A trolley has two nearly identical control boxes, one screwed to its deck and one held in the hands. This is the lower half; ten a year.

Datum: the middle of the floor's underside, x to the right, y to the back. The box measures 250 x 150 x 100 mm. A cover forms its top and ends: 247 mm inside, top underside at 98.5 mm, with M4 screws through each end at y = ±48, z = 14. Four switches, each 30 mm from front to back, hang 30 mm down from the cover along y = 0.

A 13 mm and a 4 mm cable leave the front through one 22.5 mm grommet, with a clamp screwed beside it, 35 mm to the right of the grommet's middle and level with it. A 20-way terminal strip stands on two M3 standoffs, 146 mm apart. The deck screws lie on 120 x 70 mm. The back needs a 22.5 mm opening: for wires on the deck, and for a stop button 40 mm deep in the hand box.

Folded sheet needs no tooling, and 1.5 mm 5052-H32 folds without cracking. Floor, front and back form one U, 246.4 mm long, which leaves the cover 0.3 mm at each end. The walls stop 0.3 mm under its top, and their upper corners are rounded by 3 mm to clear the inside of its bends.

At each end a tab 24 mm high folds up from the floor and carries two clinch nuts, since the sheet is too thin to tap. Small notches beside the tabs keep the folds from tearing.

One pattern serves both boxes. The back opening, at x = -60, z = 62, takes either a grommet or the stop button, whose body ends 18.5 mm short of the switches. The price is four open screw holes in the hand box's floor, which is acceptable in dry rooms.

The model, in CadQuery:

```python
"""Station base."""

import cadquery as cq

SIDES = (-1, 1)  # left, right
THIN = 1.5
CLEAR = {3: 3.4, 4: 4.5, 5: 5.5, 6: 6.6, 8: 9, 10: 11}
CLINCH_NUT = (5.4, 7.9)
STATION = (250, 150, 100)
TAB_H = 24
TAB_SCREW_Z = 14
SEAM = 0.3
RELIEF = (5, 2)
STATION_SCREWS = (120, 70)
PANEL_D = 22.5
CABLE_HOLE, CABLE_HOLE_D, CLAMP_HOLE, BACK_HOLE = (-60, 48), 22.5, (-25, 48), (-60, 62)
TERMINAL_AT = (30, -18)
TERMINAL_PITCH = 146
CLINCH_HOLE = 4.2


def channel(wide, high, t, long):
    """A U of sheet along x, bent at a radius of one thickness: its back lies on the floor, its legs point up."""
    outside = (
        cq.Workplane("XY")
        .box(long, wide, high, centered=(True, True, False))
        .edges("<Z").edges("|X").fillet(2 * t)
    )
    inside = (
        cq.Workplane("XY", origin=(0, 0, t))
        .box(long, wide - 2 * t, high - t, centered=(True, True, False))
        .edges("<Z").edges("|X").fillet(t)
    )
    return outside.cut(inside)


def box_base(size):
    """Floor, front and back, and a low tab at each end for the cover's screws."""
    long, tab, high = size[0] - 2 * (THIN + SEAM), size[1] - 30, size[2] - THIN - SEAM
    tabs = channel(long, TAB_H, THIN, tab).rotate((0, 0, 0), (0, 0, 1), 90)
    return (
        channel(size[1], high, THIN, long)
        .copyWorkplane(cq.Workplane("XY"))
        .pushPoints([(k * long / 2, 0) for k in SIDES])
        .rect(2 * RELIEF[0], tab + 2 * RELIEF[1])
        .cutBlind(THIN)
        .union(tabs)
        .copyWorkplane(cq.Workplane("YZ", origin=(-long / 2, 0, 0)))
        .pushPoints([(k * (tab / 2 - 12), TAB_SCREW_Z) for k in SIDES])
        .circle(CLINCH_NUT[0] / 2)
        .cutBlind(long)
    )


# The walls' top corners clear the inside of the cover's bends.
base = box_base(STATION).edges("|Y").edges(">Z").fillet(2 * THIN)

# front
base = (
    base.copyWorkplane(cq.Workplane("XZ", origin=(0, -STATION[1] / 2, 0)))
    .moveTo(*CABLE_HOLE).circle(CABLE_HOLE_D / 2)
    .moveTo(*CLAMP_HOLE).circle(CLEAR[4] / 2)
    .cutBlind(-THIN)
)

# back
base = (
    base.copyWorkplane(cq.Workplane("XZ", origin=(0, STATION[1] / 2, 0)))
    .moveTo(*BACK_HOLE).circle(PANEL_D / 2)
    .cutBlind(THIN)
)

# floor
base = (
    base.copyWorkplane(cq.Workplane("XY"))
    .rarray(*STATION_SCREWS, 2, 2)
    .circle(CLEAR[4] / 2)
    .cutBlind(THIN)
    .copyWorkplane(cq.Workplane("XY"))
    .pushPoints([(TERMINAL_AT[0] + k * TERMINAL_PITCH / 2, TERMINAL_AT[1]) for k in SIDES])
    .circle(CLINCH_HOLE / 2)
    .cutBlind(THIN)
)

result = base
```
